Three of these step down the speed in each of a toy robot's two wheel drives, all six alike. Each spins freely on a fixed steel pin of 2.0 mm, with 6.3 mm of room along it. The first is driven by a 12-tooth pinion (module 0.5, 20 degrees, shift +0.3) at 11.5 mm centre distance; each drives the next at the same distance and 2.83:1, with its wheel 3.0 mm further along; the last drives a 40-tooth wheel, shift -0.3, at 13.0 mm, on a face 2.7 mm wide. The first turns at up to 3,180 rpm, and the last passes 22.5 N mm at up to 400 rpm. They run greased and reverse often, and the shafts can spread by up to 0.3 mm. That makes 300,000 a year.

One shape for all three stages means one mould, so I size it for the last stage. Each gear is a 34-tooth wheel and a 12-tooth pinion in one piece, which gives 34 / 12 = 2.83.

The last pinion carries 22.5 N mm / 3 mm = 7.5 N. On a 2.7 mm face, with a form factor of 0.3, that is 7.5 / (2.7 × 0.5 × 0.3) = 19 MPa at the tooth root. PA6 takes that at a rounded root, and it is tough when a child blocks a wheel. But sharp corners at the root of the pinion's teeth would about double the stress there, to some 40 MPa. Damp PA6 yields near that, and teeth that reverse often would crack. So the pinion's roots are rounded to 0.15 mm; the mating wheel's tips still clear them.

The wheel's face is 2.4 mm and the whole gear 5.7 mm long, so the pinion covers the next wheel, 3.0 mm further on, and leaves 0.6 mm of end play. The wheel's teeth have an addendum of 1.1 modules, which keeps them in mesh when the shafts spread. The bore is 2.2 mm on the 2.0 mm pin. Nylon swells in damp air, which widens the bore a little but crowds the teeth, and this play lets the gears move apart. A pin gate in the back face leaves the teeth clean.

The part in FreeCAD (millimetres):

```python
"""Compound gear."""

import math
import FreeCAD as App
import Part
from FreeCAD import Vector

MODULE, SHIFT, BACKLASH, WHEEL_ADDENDUM = 0.5, 0.3, 0.1, 1.1      # the long addendum keeps a tooth in mesh with the shafts 0.3 apart
PINION_TEETH = 12
ROOT_R = 0.15      # at a sharp root the pinion's teeth would crack
WHEEL_TEETH = 34
WHEEL_FACE = 2.4
GEAR_LONG = 5.7
GEAR_PIN = 2


def polar(length, angle):
    return Vector(length * math.cos(math.radians(angle)), length * math.sin(math.radians(angle)), 0)


def involute(teeth, shift, addendum=1):
    """A spur gear's outline with a tooth on x; 20 degree pressure angle."""
    r, pressure = MODULE * teeth / 2, math.radians(20)
    base, root, tip = r * math.cos(pressure), r - (1.25 - shift) * MODULE, r + (addendum + shift) * MODULE
    roll = lambda a: math.tan(a) - a
    width = MODULE * (math.pi / 2 + 2 * shift * math.tan(pressure)) - BACKLASH / 2
    half = lambda at: math.degrees(width / (2 * r) + roll(pressure) - roll(math.acos(min(base / at, 1))))
    radii = (root, (root + tip) / 2, tip)
    edges = []
    for k in range(teeth):
        angle = 360 * k / teeth
        rise = [polar(at, angle - half(at)) for at in radii]
        fall = [polar(at, angle + half(at)) for at in reversed(radii)]
        edges += [
            Part.Arc(*rise).toShape(),
            Part.LineSegment(rise[-1], fall[0]).toShape(),
            Part.Arc(*fall).toShape(),
            Part.LineSegment(fall[-1], polar(root, angle + 360 / teeth - half(root))).toShape(),
        ]
    return Part.Face(Part.Wire(edges))


wheel = involute(WHEEL_TEETH, -SHIFT, WHEEL_ADDENDUM).extrude(Vector(0, 0, WHEEL_FACE))

pinion = involute(PINION_TEETH, SHIFT).extrude(Vector(0, 0, GEAR_LONG))
roots = [e for e in pinion.Edges
         if e.BoundBox.ZLength > GEAR_LONG / 2
         and math.hypot(e.CenterOfMass.x, e.CenterOfMass.y) < MODULE * PINION_TEETH / 2]
pinion = pinion.makeFillet(ROOT_R, roots)

bore = Part.makeCylinder(GEAR_PIN / 2 + 0.1, 20, Vector(0, 0, -10))

result = wheel.fuse(pinion).removeSplitter().cut(bore)
Part.show(result)
```
